Eight M6 screws clamp a cast aluminium forearm to a steel spindle. Tightened to about 14 kN each, their 10 mm heads would sink into the casting; this part goes between.

Sizes from the spindle's axis:

- Screws: on a 62 mm circle.
- Seat: a flat turned floor, 76 mm across, with a 46 mm passage through it.
- Five leads run through the passage in a rubber bush, which sits in this part's opening. The forearm turns 200° each way, and the bush must not turn in the opening.
- Keep at least 40 mm clear through the centre.
- It is dropped in from the forearm's far end.

Dry, enclosed space. 300 a year.

Under a bare head the casting would see 14,000 N on 44 mm², over 300 MPa. One ring under all eight heads brings that to roughly 70 MPa and is quicker to place than eight washers down a long tube.

It is 4 mm C45 plate, laser-cut. The steel is hard enough for the heads, and the thickness lets the force spread before it meets aluminium. The outside is 75 mm, an easy drop into the 76 mm seat; eight 6.6 mm holes lie on the 62 mm circle.

The opening follows the 46 mm passage except for one flat, 20 mm from the centre. It keys the rubber bush, so twisting leads cannot turn it. A centred 40 mm way stays free. Being part of the cut outline, the flat adds no operation.

The part in FreeCAD (millimetres):

```python
"""Pressure ring."""

import math
import FreeCAD as App
import Part
from FreeCAD import Vector

CLEAR = {2.5: 2.9, 3: 3.4, 4: 4.5, 5: 5.5, 6: 6.6, 8: 9, 10: 11, 12: 13.5, 16: 17.5}


def polar(radius, angle):
    return Vector(radius * math.cos(math.radians(angle)), radius * math.sin(math.radians(angle)), 0)


def circle(diameter, count):
    """A bolt circle; the holes straddle the u axis."""
    return [polar(diameter / 2, 180 / count + k * 360 / count) for k in range(count)]


PASSAGE = 46
SPINDLE_HOLES = circle(62, 8)
NECK_RING, NECK_FLAT = (PASSAGE, 75, 4), 20  # it spreads the spindle screws' load over the neck's turned floor, and its flat holds the bush against the leads' twist
bore, outside, width = NECK_RING


def neck_flat():
    """The outline of the bore, with its flat toward +y."""
    radius = bore / 2
    half = math.sqrt(radius**2 - NECK_FLAT**2)
    left, right = Vector(-half, NECK_FLAT, 0), Vector(half, NECK_FLAT, 0)
    arc = Part.Arc(left, Vector(0, -radius, 0), right)
    return Part.Wire([arc.toShape(), Part.LineSegment(right, left).toShape()])


def make_plate(outline, thick, holes=()):
    """A flat piece; holes are (spots, diameter)."""
    piece = outline.extrude(Vector(0, 0, thick))
    for spots, diameter in holes:
        piece = piece.cut([Part.makeCylinder(diameter / 2, thick, spot) for spot in spots])
    return piece


outline = Part.Face(Part.Wire(Part.makeCircle(outside / 2))).cut(Part.Face(neck_flat()))

result = make_plate(outline.Faces[0], width, [(SPINDLE_HOLES, CLEAR[6])])
Part.show(result)
```
